Body for a hydraulic leg cutter, holding two pistons and the bolt that both blades turn on.

Datum is the rear face, on the tool's axis. The pistons are 40 mm across, 25 mm either side of the axis, on 20 mm rods. Their rod bushes start at 116 mm: 36 mm across for 8 mm, then 27.6 mm for 10 mm. Each piston stops on its bush with 26 kN. A yoke 82 mm wide works from 135 mm on. The pivot bolt, 30 mm, is at 311 mm, through a blade pack 41.5 mm thick. The two blades push it forward with 53 kN together, and sideways with 51 kN each, in opposite directions, 21 mm apart.

Oil at 210 bar enters by two M10 × 1 couplers on one side. Six M8 screws at y = 0 and ±47, z = ±22 hold the body to a solid, 136 mm round adapter, cut flat 56 mm from the axis. Guard plates screw on top and bottom. Washed daily; 100 a year.

One solid block of stainless 420, milled from flat bar, is cylinder and fork in one. The adapter closes the bores, so its six screws hold 2 × 1,662 mm² × 21 MPa = 70 kN. It is 112 × 64 mm at the rear, which fits the adapter and its flat.

One 5.5 mm drilling from each port crosses the first bore and enters the second, so both pistons share two couplers. The rear drilling opens into a wider relief, so no seal crosses its edge. At the rear O-rings the web thins to 4 mm: 21 × 46 / 4 = 242 MPa.

Each bush sits against a shoulder 5 mm thick: 26 kN / (π × 36 × 5) = 46 MPa in shear.

In front, a slot 41.6 mm high leaves two tongues of 11.2 mm. Across the bolt hole the straight pull gives 26.4 kN / ((48 − 30) × 11.2) = 131 MPa. The side forces put 20 kN across each tongue, about 155 MPa at its root.

CAD program (build123d, mm):

```python
"""Shear body. x runs forward along the tool's axis, and the rear face, the brief's datum, is at x = 14."""

import math
from dataclasses import dataclass
from build123d import *

def facing(way, x=0, y=0, z=0):
    """A plane through a point that looks along "+X", "-Y" and so on."""
    normal = [(1 if way[0] == "+" else -1) * (axis == way[1]) for axis in "XYZ"]
    return Plane((x, y, z), x_dir=(0, 1, 0) if way[1] == "X" else (1, 0, 0), z_dir=normal)


def polar(radius, angle, centre=(0, 0)):
    return centre[0] + radius * math.cos(math.radians(angle)), centre[1] + radius * math.sin(math.radians(angle))


PITCH = {3: 0.5, 4: 0.7, 5: 0.8, 6: 1, 8: 1.25, 10: 1.5, 12: 1.75, 16: 2, 20: 2.5, 24: 3}


@dataclass
class Holes:
    """Like holes in a face that looks out of the metal. kind: drill, tap or ream; sink: a counterbore's diameter and depth; passage: how deep the drill goes on; slot: the length along u of a milled one."""
    face: Plane
    points: list
    d: float
    depth: float
    kind: str = "drill"
    through: bool = False
    sink: tuple = (0, 0)
    fine: float = 0
    flat: bool = False
    passage: float = 0
    slot: float = 0

    @property
    def pitch(self):
        return self.fine or PITCH[self.d]

    @property
    def drill_d(self):
        return {"drill": self.d, "ream": self.d - 0.5 if self.d > 13 else self.d - 0.2}.get(self.kind) or round(self.d - self.pitch + 0.01, 1)

    @property
    def drill_depth(self):
        if self.passage or self.through or self.kind == "drill":
            return self.passage or self.depth
        return self.depth + (1 if self.kind == "ream" else (1.6 if self.flat else 3) * self.pitch)

    def seats(self, lift=0):
        """Where the heads of the screws bear."""
        return [self.face.location * Pos(u, v, lift - self.sink[1]) for u, v in self.points]

    def slot_outlines(self):
        with BuildSketch(mode=Mode.PRIVATE) as sketch:
            SlotOverall(self.slot, self.d)
        return [seat * sketch.face() for seat in self.seats()]

    def threads(self):
        ends = [[tuple(self.face.from_local_coords((u, v, w))) for w in (0, -self.depth)] for u, v in self.points]
        return [{"male": False, "d": self.d, "pitch": self.pitch, "from": a, "to": b} for a, b in ends]


CENTRE = [(0, 0)]
LEAD = 0.8  # lead-in of bores and spigots
ADAPTER_T = 14
BLOCK_Y, BLOCK_Z, BLOCK_END = 56, 32, 143
BORE_Y = 25
BORE_R = 20
BORE_END = 130
RAM_BUSH_R = 18
BUSH_SEAT = 8
BUSH_NOSE_R = 14
SEAT_CONE = (0.5, 1.5)
SEAT_ROOT_R = 1  # at the root of the shoulder that stops bush and piston
PORT_POINTS = [(ADAPTER_T + 8, 0), (BORE_END - 3, 0)]
PLATE_T = 9.53
SLIPPER_T = 1.9
BLADE_GAP = 0.03
CHEEK = [(ADAPTER_T, BLOCK_Y), (183, 102), (268, 103)]
PIVOT_X = 325
PIVOT_R = 15
BLADE_T = PLATE_T - 0.2
JAW_Z = BLADE_GAP + BLADE_T
TOGGLE_Z = JAW_Z + 0.05
SLIPPER_Z = TOGGLE_Z + BLADE_T
SLIDEWAY_Z = SLIPPER_Z + SLIPPER_T + 0.16
TONGUE_Y, TONGUE_R = 40, 24  # two tongues hold the pivot bolt, whose nut draws them in to set the blades' play
SLIDEWAY = [(x, side * SLIDEWAY_Z, 9) for x, side in ((BLOCK_END, -1), (PIVOT_X + TONGUE_R + 10, -1), (PIVOT_X + TONGUE_R + 10, 1), (BLOCK_END, 1))]
RELIEF, RELIEF_CONE = (BORE_R + 0.75, 11.5), 1.3
CYLINDER_STEPS = [(23, 1.5), RELIEF, (BORE_R, BORE_END - ADAPTER_T), (RAM_BUSH_R, BORE_END - ADAPTER_T + BUSH_SEAT), (BUSH_NOSE_R, BLOCK_END - ADAPTER_T + 1)]
BLOCK_POINTS = [(y, z) for y in (-47, 0, 47) for z in (-22, 22)]
ROW_POINTS = [(75, -26), (75, 0), (75, 26)]
TONGUE_POINTS = [(248, -29), (248, 29)]
TONGUE_MIDDLE = [(252, 0)]
BODY_HOLES = {
    "adapter": Holes(facing("-X", ADAPTER_T), BLOCK_POINTS, 8, 17, "tap"),
    "ports": Holes(facing("+Y", y=BLOCK_Y), PORT_POINTS, 10, 8, "tap", fine=1, flat=True),  # ISO 9974-1 M10 x 1, sealed on the face
    "passages": Holes(facing("+Y", y=BLOCK_Y), PORT_POINTS, 5.5, BLOCK_Y + 8, through=True),
    "pivot": Holes(facing("-Z", PIVOT_X, 0, -BLOCK_Z), CENTRE, 2 * PIVOT_R, 2 * BLOCK_Z, "ream", through=True),
}
CHEEK_THREADS = {way: [Holes(facing(way, z=z), ROW_POINTS, 6, 8.1, "tap", flat=True),
                       *(Holes(facing(way, z=z), points, d, BLOCK_Z - SLIDEWAY_Z, "tap", through=True) for points, d in ((TONGUE_POINTS, 8), (TONGUE_MIDDLE, 10)))]
                 for way, z in (("+Z", BLOCK_Z), ("-Z", -BLOCK_Z))}


def outline(points):
    """A flat face through (u, v) points; a third number rounds that corner."""
    clockwise = sum(a[0] * b[1] - a[1] * b[0] for a, b in zip(points, points[1:] + points[:1])) < 0
    face = Face(Wire.make_polygon([p[:2] for p in (points[::-1] if clockwise else points)]))
    for u, v, radius in (p for p in points if len(p) > 2):
        face = face.fillet_2d(radius, [face.vertices().sort_by_distance((u, v, 0))[0]])
    return face


def chamfered(profile):
    """A turned profile of (r, z) points; a third number chamfers that corner."""
    points = []
    for before, corner, after in zip(profile[-1:] + profile[:-1], profile, profile[1:] + profile[:1]):
        if len(corner) == 2:
            points.append(corner)
            continue
        for other in (before, after):
            share = corner[2] / math.dist(corner[:2], other[:2])
            points.append((corner[0] + (other[0] - corner[0]) * share, corner[1] + (other[1] - corner[1]) * share))
    return points


def spun(section, plane=Plane.XY, mode=Mode.ADD):
    """Revolves a face drawn in (r, z) about the plane's normal."""
    add(plane * Solid.revolve(Plane.XZ * section, 360, Axis.Z), mode=mode)


def turned(profile, plane=Plane.XY, mode=Mode.ADD):
    spun(outline(chamfered(profile)), plane, mode)


def post(radius, start, end, plane=Plane.XY, mode=Mode.ADD, end_radius=None):
    turned([(0, start), (radius, start), (end_radius or radius, end), (0, end)], plane, mode)


def bore(plane, *steps, lead=LEAD):
    """A bore under a face, in steps of (radius, depth), with a lead-in at its mouth."""
    profile, top = [(0, 0), (steps[0][0] + lead, 0)] if lead else [(0, 0)], lead
    for radius, depth in steps:
        profile += [(radius, -top), (radius, -depth)]
        top = depth
    turned(profile + [(0, -top)], plane, Mode.SUBTRACT)


def prism(points, plane, length, mode=Mode.ADD, taper=0):
    """Extrudes an outline along the plane's normal."""
    extrude(plane * (outline(points) if isinstance(points, list) else points), length, dir=plane.z_dir, taper=taper, mode=mode)


def side_prism(points, near, far, mode=Mode.ADD):
    """Extrudes an outline of (x, z) points between two values of y."""
    prism(points, facing("-Y", y=far), far - near, mode)


def arched(arc, *points):
    """A face bounded by an arc through three points, and by straight lines from its end back to its start."""
    path = [arc[-1], *points, arc[0]]
    return Face(Wire([Edge.make_three_point_arc(*arc), *(Edge.make_line(a, b) for a, b in zip(path, path[1:]))]))


def drill(*patterns):
    for holes in patterns:
        if holes.slot:
            extrude(holes.slot_outlines(), holes.depth, dir=-holes.face.z_dir, mode=Mode.SUBTRACT)
            continue
        r, core, (sink_d, sink_depth) = holes.d / 2, holes.drill_d / 2, holes.sink
        profile = [(0, 0), (sink_d / 2, 0), (sink_d / 2, -sink_depth)] if sink_d else [(0, 0)]
        profile += [(r, -sink_depth), (r, -holes.depth)]
        if holes.drill_depth > holes.depth:
            profile += [(core, -holes.depth), (core, -holes.drill_depth)]
        point = 0 if holes.through or holes.flat else core / math.tan(math.radians(59))
        cutter = Solid.revolve(Plane.XZ * outline(profile + [(0, -holes.drill_depth - point)]), 360, Axis.Z)
        add([holes.face.location * Pos(u, v) * cutter for u, v in holes.points], mode=Mode.SUBTRACT)


def body_outline():
    side = [(CHEEK[-1][0], TONGUE_Y), (BLOCK_END, BLOCK_Y), (ADAPTER_T, BLOCK_Y)]
    return arched([polar(TONGUE_R, a, (PIVOT_X, 0)) for a in (-72, 0, 72)], *side, *((x, -y) for x, y in side[::-1]))


with BuildPart() as part:
    prism(body_outline(), Plane.XY.offset(-BLOCK_Z), 2 * BLOCK_Z)
    side_prism(SLIDEWAY, -BLOCK_Y, BLOCK_Y, Mode.SUBTRACT)
    for y in (-BORE_Y, BORE_Y):
        bore(facing("-X", ADAPTER_T, y), *CYLINDER_STEPS, lead=0)
        post(RELIEF[0], RELIEF[1], RELIEF[1] + RELIEF_CONE, facing("+X", ADAPTER_T, y), Mode.SUBTRACT, BORE_R)
        post(RAM_BUSH_R + SEAT_CONE[0], 0, SEAT_CONE[1], facing("+X", BORE_END, y), Mode.SUBTRACT, RAM_BUSH_R)
    shoulders = part.faces().filter_by_position(Axis.X, BORE_END + BUSH_SEAT - 0.1, BORE_END + BUSH_SEAT + 0.1)
    fillet([face.outer_wire().edge() for face in shoulders], SEAT_ROOT_R)
    drill(*BODY_HOLES.values(), *CHEEK_THREADS["+Z"], *CHEEK_THREADS["-Z"])

result = part.part
```
